Three belt idlers in each robot need a fixed axle, so 1,200 a year.

The idler is 20 mm wide and has a bearing 15 x 32 x 9 flush in each side. The bearings' inner rings are 20.4 mm across outside, and their outer rings start at 21 mm. They slide on with retaining compound and must not creep off.

The axle stands on the flat wall of an aluminium extrusion, which is the datum. The belt's middle must run 12 mm from it. Behind the wall is a block with an M8 thread; the wall has a slot 9 mm wide and 15 mm long, so that the idler can be shifted to tension the belt. Worst radial load in normal running is 1.5 kN at the belt's middle, from a 758 N strand on each side. The axle doesn't turn. Expect oil mist and frequent reversing.

A sleeve with an M8 screw through it does the job: the screw clamps it to the wall and also locks the tension setting. I turn it from C45 bar in one chucking and blacken it against oil mist.

The collar is 2 mm thick, which puts the middle of the 20 mm idler at 12 mm. At 19.5 mm across it stays inside the inner ring's 20.4 mm, so it can't rub on the outer ring. The journal is 14.98 mm, which leaves a thin gap for the compound. Outside the idler a 14.3 x 1.1 mm groove takes a standard circlip, and 3 mm of length from the idler's side keeps the screw head clear of that ring.

The bore is 8.5 mm. At the collar, 1.5 kN on a 10 mm lever gives 15 N m; the hollow section's modulus is 296 mm³, so the stress is 51 MPa. C45 carries that easily.

The part in build123d (millimetres):

```python
"""Short axle."""

from collections import namedtuple
from functools import cache
from build123d import *

Belt = namedtuple("Belt", "pitch wide back land tooth root tip")  # back and land from the pitch line; a tooth's height and widths
BELT_5M = Belt(5, 15, 1.2, 0.6, 2, 2.8, 1.6)  # HTD, with steel cords; it is never bent backward
PULLEY_FLANGE = 1.5
PULLEY_PLAY = 2
BEARING_BORE = 15
AXLE_D = BEARING_BORE - 0.02
END_IDLER_WIDE = BELT_5M.wide + PULLEY_PLAY + 2 * PULLEY_FLANGE
AXLE_COLLAR, AXLE_COLLAR_D, AXLE_TIP, AXLE_BORE = 2, 19.5, 3, 8.5
CLIP_GROOVE = 14.3
CLIP_SLOT = 1.1


def turned(*profile):
    """Half a section through the z axis, from (radius, z) corners."""
    with BuildSketch(Plane.XZ) as half:
        Polygon(*profile, align=None)
    return half.sketch


@cache
def make_short_axle():
    r, collar, bore, groove = AXLE_D / 2, AXLE_COLLAR_D / 2, AXLE_BORE / 2, CLIP_GROOVE / 2
    seat, end = AXLE_COLLAR + END_IDLER_WIDE, AXLE_COLLAR + END_IDLER_WIDE + AXLE_TIP
    with BuildPart() as pin:
        revolve(turned((bore, 0), (collar, 0), (collar, AXLE_COLLAR), (r, AXLE_COLLAR), (r, seat), (groove, seat), (groove, seat + CLIP_SLOT), (r, seat + CLIP_SLOT), (r, end - 0.5), (r - 0.5, end), (bore, end)), Axis.Z)
    return pin.part


result = make_short_axle()
```
